Needed 500 times a year: the upper half of a drone's powder tank, which works at 12 bar and is relieved at 16.5. It is welded to a lower half 350 mm across outside; above the seam it may rise 150 mm and must hold at least 9 litres, and a pipe passes 203 mm from the tank's axis. On the axis it takes a hanging boss and, elsewhere on top, a filler neck, both with 39.6 mm spigots and 58 mm flanges to be welded on; a bracket above covers 60 mm to each side of the axis, and the filler must be reached beside it. Four lugs for the bracket's screws are welded to the shoulder, 46 mm to each side of the axis and 120 to 153 mm fore and aft of it.

A round pressure shell in 500 a year is a job for spinning: one mandrel and no press tool. I use 5052, which spins and welds well.

Welding softens the seam to a yield near 90 MPa. At 16.5 bar a 3 mm wall would carry 95 MPa there. With 5 mm it is 1.65 x 172.5 / 5 = 57 MPa. The extra wall also helps the knee, where the shell bends; I estimate 65 MPa there at 12 bar, to be proved by a pressure test. At 16.5 bar that becomes 65 x 16.5 / 12 = 89 MPa, and the lugs' welds soften the knee to a yield near 90 as well, so almost no margin is left beside them. The test must be made with the lugs welded on and go beyond 16.5 bar, yet the knee as drawn would begin to yield beside them at 12 x 90 / 65 = 16.6 bar. The wall must therefore become 6 mm, in both halves so that the seam matches. That leaves at most 89 x 5 / 6 = 74 MPa at 16.5 bar and 81 MPa in a test at 18 bar, and this half still holds about 10 litres.

The shape is a crown of 195 mm radius, a cone falling at 21 degrees, and an 82 mm knee into the straight barrel. It rises 146 mm and holds about 10 litres.

The boss has a 40 mm hole on the axis. The filler's hole, also 40 mm, is bored square to the cone 106 mm out, so its flange ends well outside the bracket. It lies 20 degrees round from the sideways line.

CAD program (CadQuery, mm):

```python
"""Upper tank half, drawn upside down: the outside of its top lies at z = 0 and the seam at z = 146."""

import math
import cadquery as cq


def sin(degrees):
    return math.sin(math.radians(degrees))


def cos(degrees):
    return math.cos(math.radians(degrees))


def tan(degrees):
    return math.tan(math.radians(degrees))


TANK_R = 175
TANK_H = 146
TANK_WALL = 5
TANK_HOLE = 40
CROWN_AT, CROWN_SLOPE, CROWN_R, KNEE_R = 57, 21, 195, 82
FILLER_R, FILLER_ANGLE = 106, 20  # the filler neck's hole on the cone: distance from the axis, and angle round from the x axis
FILLER_DEPTH = 8

# Centres of the wall's arcs, shared by its outside and inside
CROWN_X = CROWN_AT - CROWN_R * tan(CROWN_SLOPE / 2)
KNEE_Z = (TANK_R - CROWN_AT) * tan(CROWN_SLOPE) + KNEE_R * tan((90 - CROWN_SLOPE) / 2)


def crown(inset, slope):
    """The point of the crown's arc where the wall has the given slope."""
    r = CROWN_R - inset
    return (CROWN_X + r * sin(slope), CROWN_R - r * cos(slope))


def knee(inset, slope):
    """The point of the knee's arc where the wall has the given slope."""
    r = KNEE_R - inset
    return (TANK_R - KNEE_R + r * sin(slope), KNEE_Z - r * cos(slope))


def make_tank_half():
    """The tank's wall from the centre hole to the seam: a flat, a crown, a knee and the barrel."""
    crown_middle, knee_middle = CROWN_SLOPE / 2, (CROWN_SLOPE + 90) / 2
    return (
        cq.Workplane("XZ")
        # outside
        .moveTo(TANK_HOLE / 2, 0)
        .lineTo(*crown(0, 0))
        .threePointArc(crown(0, crown_middle), crown(0, CROWN_SLOPE))
        .lineTo(*knee(0, CROWN_SLOPE))
        .threePointArc(knee(0, knee_middle), knee(0, 90))
        .lineTo(TANK_R, TANK_H)
        # inside
        .lineTo(TANK_R - TANK_WALL, TANK_H)
        .lineTo(*knee(TANK_WALL, 90))
        .threePointArc(knee(TANK_WALL, knee_middle), knee(TANK_WALL, CROWN_SLOPE))
        .lineTo(*crown(TANK_WALL, CROWN_SLOPE))
        .threePointArc(crown(TANK_WALL, crown_middle), crown(TANK_WALL, 0))
        .lineTo(TANK_HOLE / 2, TANK_WALL)
        .close()
        .revolve(360, (0, 0, 0), (0, 1, 0))
    )


filler_plane = cq.Plane(
    origin=(FILLER_R * cos(FILLER_ANGLE), -FILLER_R * sin(FILLER_ANGLE), (FILLER_R - CROWN_AT) * tan(CROWN_SLOPE)),
    xDir=(sin(FILLER_ANGLE), cos(FILLER_ANGLE), 0),
    normal=(-sin(CROWN_SLOPE) * cos(FILLER_ANGLE), sin(CROWN_SLOPE) * sin(FILLER_ANGLE), cos(CROWN_SLOPE)),
)
filler_hole = cq.Workplane(filler_plane).circle(TANK_HOLE / 2).extrude(FILLER_DEPTH)

result = make_tank_half().cut(filler_hole)
```
